An electrical cabinet with two doors has to keep out conductive dust. Design the frame inside it that carries the door seal.

The cabinet is 996 mm wide and 1522 mm high inside. Each door is 470 x 1456 mm; they are centred, with a 4 mm gap between them. A foam strip, 20 mm wide and 6 mm thick, is glued to the frame and centred on the doors' edges, which squeeze it to 4 mm. A 25 mm square post is welded behind the middle. The left door's two spring bolts end 727 mm above and below mid-height and must catch behind the frame. Fitters reach the switchgear through the doorways, so leave them as open as you can. The cabinet is welded and powder-coated; 60 a year.

The seal needs one flat, unbroken face round both doors. Welded strips would leave joints under the foam, so I cut the whole frame in one piece by laser from 2 mm DC01 sheet. It is 996 x 1522 mm and welds to the cabinet all round.

Two openings of 440 x 1426 mm leave the frame reaching 15 mm inside each door's edge. The foam reaches in 10 mm, so it has 5 mm of metal to spare. Between the openings a 34 mm bar remains. It carries the foam for both doors, and the post behind it keeps it from bending when they close.

The openings end 713 mm from mid-height, so each bolt catches 14 mm behind the edge. The inner corners have an 8 mm radius, which is kinder to hands and cables.

The part in CadQuery (millimetres):

```python
"""Door stop."""

import cadquery as cq

CAB_W = 1000
CAB_Z = 170
CAB_TOP = 1700
CAB_T = 2
CAB_LID_T = 4
CAB_H = CAB_TOP - CAB_Z - 2 * CAB_LID_T
DOOR = (470, 1456, 18)
DOOR_GAP = 4
STOP_LAP = 15


def both(value):
    return (-value, value)


def rounded_plate(w, h, t, r, x=0):
    return (
        cq.Workplane("XY")
        .center(x, 0)
        .rect(w, h)
        .extrude(t)
        .edges("|Z")
        .fillet(r)
    )


def door_ring(w, h, t, lap):
    """It lies behind the edges of both doors, and reaches in past them by lap."""
    ring = rounded_plate(w, h, t, 2)
    for x in both((DOOR[0] + DOOR_GAP) / 2):
        ring = ring.cut(rounded_plate(DOOR[0] - 2 * lap, DOOR[1] - 2 * lap, t, 8, x))
    return ring


result = door_ring(CAB_W - 2 * CAB_T, CAB_H, CAB_T, STOP_LAP)
```
